Every closed axle end of a rail cart needs a cover that keeps grease in and dirt out of its roller bearing. With 44 on each cart, the yearly need is 264.

Datum: the bearing housing's outer face; depths outward.
- Housing bore 215 mm, flange 292 mm across, with holes on a 266 mm circle to four M12 threads behind it.
- At some ends a locating ring lies on the bearing, its face 6 mm inside the datum. The cover must hold it in, but must not clamp it.
- Side thrust on that ring: a tenth of the 170 kN wheel load, 17 kN.
- A 155 mm locknut and the axle turn inside, out to 19 mm.
- An M10 × 1 grease connection is needed 85 mm from the axis, midway between two of the bolt holes, facing outward; its fitting is 16 mm high.
- A fixed web stands 72 mm out.

A shallow cup with a flange suits casting. At 264 a year a simple sand pattern pays, and ductile iron takes the thrust and a thread. The outside is drawn without draft, so the pattern adds some and the lathe takes it off; only the grease room stays as cast.

A 5.6 mm spigot centres the cover in the 215 mm bore. It ends 0.4 mm short of the locating ring, so the flange always seats first and the bearing is never clamped. The thrust of 17 kN puts 4.3 kN on each of four M12 bolts through the 14 mm flange.

Inside, the room is 195 mm wide and narrows by 2 mm toward its floor, which lets the pattern draw. It is 23 mm deep from the datum, 4 mm clear of the axle. The wall round it is 10 mm thick.

The floor is 15 mm thick, enough for the M10 × 1 thread. The cover ends 38 mm out, and with its fitting 54 mm, clear of the web.

The model, in build123d:

```python
"""Bearing cap. z runs outward along the axle from the middle of the wheel's tread; the housing's outer face, the brief's datum, is at z = 168."""

import math
from functools import cache
from build123d import *

BEARING_D = 215
BEARING_W = 58
BEARING_AT = 102
BEARING_END = BEARING_AT + BEARING_W
LOCATOR_T = 2  # a ring each side fixes the outboard bearing; the inboard one floats by as much
CHEEK_AT = 112
CHEEK_T = 40
SPOT_DEPTH = 2
CHEEK_OUT = CHEEK_AT + CHEEK_T - SPOT_DEPTH
HOUSING_FLANGE_D = 292
HOUSING_FLANGE_T = 18
CAP_PCD = 266
CAP_AT = CHEEK_OUT + HOUSING_FLANGE_T
CAP_T, CAP_ROOM_D, CAP_ROOM_END, CAP_END, NIPPLE_R = 14, 195, 191, 206, 85


def polar(radius, degrees):
    return radius * math.cos(math.radians(degrees)), radius * math.sin(math.radians(degrees))


def contour(start, steps, bore=False, edge=1.0):
    """(radius, z) points of a stepped shaft or bore. steps: (diameter, where it ends); the standing corners are chamfered."""
    into, points = 1 if bore else -1, []
    for k, (d, end) in enumerate(steps):
        r = d / 2
        before, after = (min(edge, into * (steps[j][0] - d) / 2) if 0 <= j < len(steps) else edge for j in (k - 1, k + 1))
        points += [(r + into * before, start), (r, start + before)] if before > 0 else [(r, start)]
        points += [(r, end - after), (r + into * after, end)] if after > 0 else [(r, end)]
        start = end
    return [p for k, p in enumerate(points) if k == 0 or math.dist(p, points[k - 1]) > 1e-6]


def turned(outside, inside=None, rounded=(), radius=0):
    """A solid of revolution about z between two contours, with a radius at the points in rounded."""
    inside = inside or [(0, outside[0][1]), (0, outside[-1][1])]
    with BuildPart() as part:
        with BuildSketch(Plane.XZ) as section:
            Polygon(*outside, *reversed(inside), align=None)
            for r, z in rounded:
                fillet(section.vertices().sort_by_distance((r, z, 0))[0], radius)
        revolve(axis=Axis.Z)
    return part.part


def ring(pcd, count, turn):
    return [polar(pcd / 2, turn + k * 360 / count) for k in range(count)]


CAP_BOLTS = ring(CAP_PCD, 4, 45)
CAP_FROM = BEARING_END + LOCATOR_T + 0.4  # the cap seats on its flange, not on the bearing
CAP_OUTSIDE = contour(CAP_FROM, [(BEARING_D - 0.1, CAP_AT), (HOUSING_FLANGE_D, CAP_AT + CAP_T), (BEARING_D, CAP_END)])
CAP_ROOM, CAP_FILLET = [(CAP_ROOM_D / 2, CAP_FROM), (CAP_ROOM_D / 2 - 1, CAP_ROOM_END)], 5  # the grease room stays as cast


def cap(middle):
    with BuildPart() as part:
        add(turned(CAP_OUTSIDE, CAP_ROOM + middle, CAP_ROOM[1:], CAP_FILLET))
        with Locations(Plane.XY.offset(CAP_AT + CAP_T)), Locations(*CAP_BOLTS):
            Hole(13.5 / 2, depth=CAP_T)
        with Locations((0, -NIPPLE_R, CAP_END)):
            Hole(10 / 2, depth=CAP_END - CAP_ROOM_END)  # M10 x 1 for a DIN 71412 grease nipple
    return part.part


@cache
def make_bearing_cap():
    return cap([(0, CAP_ROOM_END), (0, CAP_END)])


result = make_bearing_cap()
```
